Behind the bumper of a robot vacuum sit infrared eyes and beacon receivers. They need a cover that lets their light through and hides them from view.

- Datum: body centre on the floor, front toward −y.
- Seat: a recess round the bumper's front, z 38 to 63. Its floor is a cone, radius 159.4 at the bottom and 157.4 at the top. It ends on both sides at y −18.
- The bumper's surface stands 1.3 mm above that floor. Openings up to 34 mm wide lie behind the cover.
- A rubber strip below, out to radius 162.5, should meet furniture first.
- The cover goes on from the front and must not be sprung open.
- Household knocks and cleaning agents. 60,000 a year.

Infrared must pass while the eye sees a dark band, and furniture will strike it. Smoke-tinted polycarbonate does both, provided the tint comes from dyes that pass infrared; carbon black would dim the eyes and receivers too. Moulding gives the conical curve directly.

The piece is a band 1.7 mm thick. It fills the 1.3 mm recess and stands 0.4 mm proud. Its largest radius is 161.1, still 1.4 mm behind the rubber strip, so a flat wall touches rubber first.

Top and bottom edges stand 0.2 mm clear of the recess, and the ends 0.3 to 0.6 mm. The arc stops at y −18.3, short of a half circle, so it slides on from the front without spreading. The back follows the recess's cone all over, which leaves a broad, even face for adhesive film and no clips in front of the eyes. The cone's lean of about 4.6° also serves as draft.

CAD program (build123d, mm):

```python
"""Bumper window."""

import math
from functools import cache
from build123d import *

ADD = Mode.ADD
KEEP = Mode.INTERSECT
DRAFT = 0.6
FAR = 200  # beyond the body
BUMPER_R = 161.1
BUMPER_LEAN = 0.08
STRIP_TOP = 33
WINDOW_Z, WINDOW_TOP, WINDOW_END_Y, WINDOW_SINK = 38, 63, -18, 1.3


def rect(x0, x1, y0, y1, r=0):
    with BuildSketch() as s:
        with Locations(((x0 + x1) / 2, (y0 + y1) / 2)):
            RectangleRounded(abs(x1 - x0), abs(y1 - y0), r) if r else Rectangle(abs(x1 - x0), abs(y1 - y0))
    return s.sketch


def poly(*points, r=0):
    area = sum(a[0] * b[1] - a[1] * b[0] for a, b in zip(points, points[1:] + points[:1]))
    with BuildSketch() as s:
        Polygon(*(points if area > 0 else points[::-1]), align=None)
        if r:
            fillet(s.vertices(), r)
    return s.sketch


def prism(sketch, start, end, mode=ADD, draft=DRAFT, on=Plane.XY):
    """Extrudes a sketch from one level of a plane to another; it narrows toward the end by the draft."""
    plane, way = on.offset(start), on.z_dir * math.copysign(1, end - start)
    solids = [Solid.extrude(plane * face, way * abs(end - start)) for face in sketch.faces()]
    if draft:
        flanks = lambda s: [f for f in s.faces() if abs(f.normal_at().dot(way)) < 0.5]
        solids = [s.draft(flanks(s), Plane(plane.origin, z_dir=way), draft) for s in solids]
    return add(solids, mode=mode)


def lathe(*profile, mode=ADD, at=(0, 0)):
    """Revolves (radius, z) points about an upright axis."""
    return revolve(Pos(*at) * (Plane.XZ * poly(*profile)), Axis((*at, 0), (0, 0, 1)), mode=mode)


def bumper_r(z):
    return BUMPER_R - (z - STRIP_TOP) * BUMPER_LEAN


@cache
def make_bumper_window():
    with BuildPart() as p:
        low, high = WINDOW_Z + 0.2, WINDOW_TOP - 0.2
        lathe((bumper_r(low) - WINDOW_SINK, low), (bumper_r(low) + 0.4, low), (bumper_r(high) + 0.4, high), (bumper_r(high) - WINDOW_SINK, high))
        prism(rect(-FAR, FAR, -FAR, WINDOW_END_Y - 0.3), low, high, KEEP)
    return p.part


result = make_bumper_window()
```
